Each knife of a 600 V test switch needs a pivot that also carries its current, 20 A continuous at up to 4 A/mm², to a terminal stud. The datum is an M3 screw that comes up through a plastic bed: the knife, 2 mm thick, turns on a 3 mm rivet 26 mm above the bed, with a sprung wave washer under one of its heads, an M5 stud stands 23 mm away on the side opposite the knife, and on some poles a spring is screwed on with an M3 screw 12 mm toward that stud. A 4 mm peg on the closed knife, 7 mm along it from the pivot and 7 mm nearer the bed, must stop it there and again after 90 degrees; the bed's channel is 11 mm wide and 0.5 deep, walls stand 16.8 mm apart, and 36,000 are needed a year.

Pivot, conductor and end stop are combined in one phosphor bronze stamping, formed on a multi-slide from 1.5 mm strip.

Two leaves hold the knife between parallel faces 2 mm apart, and the rivet's wave washer presses them against it, so it keeps its contact at every angle. They are 10 mm wide, which puts their edges 5 mm from the pivot. The peg's near side is at 7 - 2 = 5 mm too, so it meets the same edge at both ends of the swing, 19 and 33 mm above the bed. The leaves therefore run straight from about 18 to 33 mm; above that they flare to lead the knife in at assembly.

Below, they spread to a floor 6.4 mm wide, with room for an M3 thread. The neck between floor and foot has 6.4 x 1.5 = 9.6 mm², or 2.1 A/mm².

The foot widens to 10 mm to sit in the channel. Every post has the second M3 thread, so one part serves all poles.

The model, in OpenSCAD:

```openscad
// Hinge post.

$fn = 96;
eps = 0.01;

T = 1.5;      // strip thickness
R = 2 * T;    // inner bend radius, two thicknesses
CLEAR_M5 = 5.5;
STUD_V = 40;
POST_V = 17;
POLE_W = 10;
KNIFE_T = 2;
KNIFE_H = 26;
RIVET_HOLE = 3.1;
WIPE_R = 12;
THROAT = 17;
LEAN = 24;
TIP = 17.5;
LIP = 3.5;
LIP_ANGLE = 40;

REACH = STUD_V - POST_V;

function toward(point, length, angle) = point + length * [cos(angle), sin(angle)];

function reversed(points) = [for (i = [len(points) - 1 : -1 : 0]) points[i]];

function both_sides(points) = concat([for (p = reversed(points)) [-p.x, p.y]], points);

function heading(p, q) = atan2(q.y - p.y, q.x - p.x);

function left(angle) = [-sin(angle), cos(angle)];

// One face of a bent sheet, at a distance to the left of its centre line;
// r is the bend radius of the centre line.
function face(points, r, distance) =
    let (n = len(points))
    [
        points[0] + distance * left(heading(points[0], points[1])),
        for (i = [1 : n - 2])
            let (
                h = heading(points[i - 1], points[i]),
                turn = (heading(points[i], points[i + 1]) - h + 540) % 360 - 180,
                side = sign(turn),
                centre = points[i] + side * r / cos(turn / 2) * left(h + turn / 2),
                steps = ceil($fn * abs(turn) / 360)
            )
            for (k = [0 : steps])
                centre + (distance - side * r) * left(h + turn * k / steps),
        points[n - 1] + distance * left(heading(points[n - 2], points[n - 1]))
    ];

// Sheet bent along a centre line in XZ, centred on y.
module strip(points, width, t = T, r = R) {
    rotate([90, 0, 0])
        linear_extrude(width, center = true)
            polygon(concat(
                face(points, r + t / 2, t / 2),
                reversed(face(points, r + t / 2, -t / 2))
            ));
}

module pin(place, d, low, high) {
    translate([place.x, place.y, low - eps])
        cylinder(d = d, h = high - low + 2 * eps);
}

// Root, throat, tip and lip of a leaf's centre line.
leaf_x = (KNIFE_T + T) / 2;
leaf_root = [leaf_x + (THROAT - T / 2) * tan(LEAN), T / 2];
leaf_end = [leaf_x, THROAT + TIP];
leaf_line = [
    leaf_root,
    [leaf_x, THROAT],
    leaf_end,
    toward(leaf_end, LIP, 90 - LIP_ANGLE)
];

floor_width = 2 * (leaf_root.x - (R + T / 2) * tan(45 + LEAN / 2));

module rounded_rectangle(width, height, r) {
    translate([-width / 2 + r, r])
        offset(r = r)
            square([width - 2 * r, height - 2 * r]);
}

// Two leaves on one floor, with a foot along y to its fixing hole.
module fork(width, reach) {
    strip(both_sides(leaf_line), width);
    linear_extrude(T) {
        translate([-floor_width / 2, 0])
            square([floor_width, reach]);
        translate([0, width / 2 + 2])
            rounded_rectangle(width, reach - 2.5, 1);
    }
}

difference() {
    fork(POLE_W, REACH);
    pin([0, REACH], CLEAR_M5, 0, T);
    pin([0, 0], 3, 0, T);       // M3, for the screw from behind the base
    pin([0, WIPE_R], 3, 0, T);  // M3, for a shorting spring
    translate([0, 0, KNIFE_H])
        rotate([0, 90, 0])
            cylinder(d = RIVET_HOLE, h = POLE_W, center = true);
}
```
